Please design the lower body half of a small four-wheel robot; 500 a year. Datum: middle of the seam plane, z up, y rearward.

- Lid: 236 x 302 mm in plan, corners R15. Its edge stops at z = 0.4; its rebate starts 1.6 mm inside the skin and reaches up to z = 3.3. Its M4 threads face down at z = 15, at (±43.5, ±133.5) and (±100, ±70).
- Floor plate, 215 x 252 mm, notched round the side threads: underside at z = -49, M4 threads at (±99, ±46) and, in the two axle beams screwed on top of it, at (±88, ±117.5). The beams' screw heads, 9.5 mm across, hang 2.75 mm below it at (±88, ±89.5) and (±62, ±117.5). The beams' 5 mm dowels stand out 1 mm below it at (±62, ±89.5). Two battery straps, 20 mm wide and 1.5 mm thick, pass under it at x = ±25, from y = -42 to 42.
- Four 17 mm axles along x, at y = ±103.5, z = -35.5. They must not touch.
- Rear wall, 13 mm below the seam: a 16 mm button at x = -88 and an M8 socket at x = 88.

Nothing below z = -65. The lid's threads bring down 600 N with shock. Expect kicks, dust and dry floors.

The tub joins lid to floor plate and keeps coarse dirt out; the axles carry their own load. 600 N shared evenly by eight screw points is 75 N each, so I expect 3 mm ABS to do, and moulding gives all the bosses at once. It parts at the seam, and walls leaning 7 degrees release easily.

A tongue 3 mm high enters the lid's rebate with 0.2 mm beside it and 0.3 mm above, so the load goes through the bosses and not the rim. Eight wells rise from the underside to z = 15, which lets short screws reach the lid. The end wells also open through the lower edge.

The floor is at z = -52, with ribs 3 mm high under the plate that leave room for the hanging heads. The plate's own screws sit in recesses, flush with the underside at z = -55. All screw seats are 3 mm thick with 5.5 mm holes for steel sleeves, as ABS creeps under preload.

The 19 mm axle holes leave 1 mm all round, where fine dust can still get in. They and the rear holes cross the mould's pull, so they are drilled.

CAD program (CadQuery, mm):

```python
"""Tub."""

import math
import cadquery as cq

TYRE_R = 82.5
WHEELBASE = 207
AXLE_Z = TYRE_R
BODY_W, BODY_L, CORNER_R = 236, 302, 15  # at the seam
UNDER_Z = 63
SEAM_Z = 118
TUB_SLOPE = 7
TUB_EDGE_R = 6
TUB_H = SEAM_Z - UNDER_Z
WALL, RIB, DRAFT = 3, 2, 0.6
TONGUE_H = 3
TONGUE_IN = 1.8
END_WELLS = [(sx * 43.5, sy * 133.5) for sx in (1, -1) for sy in (1, -1)]
SIDE_WELLS = [(sx * 100, sy * 70) for sx in (1, -1) for sy in (1, -1)]
WELLS = END_WELLS + SIDE_WELLS
WELL_D = 7.6
WELL_WALL = 1.8
MEET_H = 15
NOTCH_W, NOTCH_H, NOTCH_L = 6, 8.5, 18
FLOOR_RIBS_X, FLOOR_RIBS_Y = (-55, 0, 55), (-103.5, -52, 52, 103.5)
WALL_RIBS = (-35, 0, 35)
PLATE_FEET = [(sx * 99, sy * 46) for sx in (1, -1) for sy in (1, -1)]  # the tub hangs from the floor plate here, and from the axle beams at its corners
FOOT_D = 10
SLEEVE_M4 = (4.3, 5.5)
AXLE_HOLE_D = 19
BUTTON_X, BUTTON_DROP, BUTTON_D, STOP_D = -88, 13, 16, 8  # the power button and, opposite, the stop socket are in the rear wall
PLATE_W = 215
SEAT_X = 88
BOLT_Y = 14
BEAM_FEET = [(s * SEAT_X, BOLT_Y) for s in (1, -1)]


def tan(degrees):
    return math.tan(math.radians(degrees))


def polar(r, degrees):
    return r * math.cos(math.radians(degrees)), r * math.sin(math.radians(degrees))


def post(d, z, depth, draft=DRAFT):
    """A drafted round post, d across at its tip at z, whose root lies depth below."""
    wide = d / 2 + depth * tan(draft)
    return cq.Workplane(obj=cq.Solid.makeCone(wide, d / 2, depth, cq.Vector(0, 0, z - depth)))


def blade(length, thick, z, height, draft=DRAFT):
    """A drafted rib along X, thick at its root at z."""
    return cq.Workplane("XY", origin=(0, 0, z)).rect(length, thick).extrude(height, taper=draft)


def outline(inset):
    """The body's plan, drawn in from the seam's."""
    return cq.Sketch().rect(BODY_W - 2 * inset, BODY_L - 2 * inset).vertices().fillet(CORNER_R - inset)


def tub_form(inset):
    """The tub as a solid, inset from the skin."""
    return (
        cq.Workplane("XY")
        .placeSketch(outline(inset))
        .extrude(inset - TUB_H, taper=TUB_SLOPE)
        .faces("<Z")
        .edges()
        .fillet(TUB_EDGE_R - inset)
    )


def placed(body, spots):
    """Copies of a body at these spots."""
    return cq.Workplane("XY").pushPoints(spots).eachpoint(lambda spot: body.val().moved(spot))


def crosswise(x, y):
    """A spot at which a rib runs along Y."""
    return cq.Location((x, y, 0), (0, 0, 1), 90)


BUTTON, STOP = [
    cq.Plane(
        origin=(x, BODY_L / 2 - BUTTON_DROP * tan(TUB_SLOPE), -BUTTON_DROP),
        xDir=(1, 0, 0),
        normal=(0, *polar(1, -TUB_SLOPE)),
    )
    for x in (BUTTON_X, -BUTTON_X)
]
NOTCHES = [cq.Location((x, y, -TUB_H), (0, 0, 1), 180 if y > 0 else 0) for x, y in END_WELLS]


def on_beams(spots):
    """Where these spots of the front beam and of the rear one lie in the body."""
    return [(sy * x, sy * (WHEELBASE / 2 + y)) for sy in (-1, 1) for x, y in spots]


FEET = PLATE_FEET + on_beams(BEAM_FEET)


def notch(more):
    """The arch by which an end well opens through the tub's lower edge, toward -Y."""
    r, top = NOTCH_W / 2 - 0.4 + more, NOTCH_H + more
    return (
        cq.Workplane("XZ")
        .moveTo(r, top - r)
        .lineTo(r + 0.4, -1)
        .lineTo(-r - 0.4, -1)
        .lineTo(-r, top - r)
        .threePointArc((0, top), (r, top - r))
        .close()
        .extrude(NOTCH_L)
    )


def tub_moulding():
    """The tub before its wall holes are drilled."""
    floor = WALL - TUB_H
    wall_rib = blade(20, RIB + 0.2, floor - 1, -floor - 3)
    well_rib = blade(18, RIB + 0.2, floor - 1, -floor - 3)
    ribs = (
        cq.Workplane("XY")
        .union(placed(blade(BODY_W, RIB, floor - 1, WALL + 1), [(0, y) for y in FLOOR_RIBS_Y]))
        .union(placed(blade(BODY_L, RIB, floor - 1, WALL + 1), [crosswise(x, 0) for x in FLOOR_RIBS_X]))
        .union(placed(wall_rib, [(sx * (PLATE_W / 2 + 11), y) for sx in (1, -1) for y in WALL_RIBS]))
        .union(placed(well_rib, [crosswise(x, y + math.copysign(9, y)) for x, y in END_WELLS]))
        .union(placed(well_rib, [(x + math.copysign(9, x), y) for x, y in SIDE_WELLS]))
        .union(placed(notch(WELL_WALL), NOTCHES))
        .union(placed(post(WELL_D + 2 * WELL_WALL, 0, 1 - floor), WELLS))
        .intersect(tub_form(WALL / 2))
    )
    tongue = (
        cq.Workplane("XY")
        .placeSketch(outline(TONGUE_IN))
        .extrude(TONGUE_H)
        .cut(cq.Workplane("XY").placeSketch(outline(WALL)).extrude(TONGUE_H))
    )
    well_sleeves = (
        cq.Workplane("XY", origin=(0, 0, MEET_H - WALL)).pushPoints(WELLS).circle(SLEEVE_M4[1] / 2).extrude(WALL)
    )
    foot_sleeves = cq.Workplane("XY", origin=(0, 0, floor)).pushPoints(FEET).circle(SLEEVE_M4[1] / 2).extrude(WALL)
    return (
        tub_form(0)
        .cut(tub_form(WALL))
        .union(tongue)
        .union(ribs)
        .union(placed(post(WELL_D + 2 * WELL_WALL - 2 * MEET_H * tan(DRAFT), MEET_H, MEET_H), WELLS))
        .cut(placed(post(WELL_D, MEET_H - WALL, TUB_H + MEET_H), WELLS))
        .cut(well_sleeves)
        .cut(placed(notch(0), NOTCHES))
        .union(placed(post(FOOT_D + 5, floor + WALL, WALL + 1), FEET))
        .cut(placed(post(FOOT_D, floor, WALL + 1), FEET))
        .cut(foot_sleeves)
    )


part = tub_moulding()
for sx in (1, -1):
    part = part.cut(
        cq.Workplane("YZ", origin=(sx * BODY_W / 2, 0, AXLE_Z - SEAM_Z))
        .pushPoints([(-WHEELBASE / 2, 0), (WHEELBASE / 2, 0)])
        .circle(AXLE_HOLE_D / 2)
        .extrude(11, both=True)
    )
for wall, d in ((BUTTON, BUTTON_D), (STOP, STOP_D)):
    part = part.cut(cq.Workplane(wall).circle(d / 2 + 0.1).extrude(5, both=True))

result = part
```
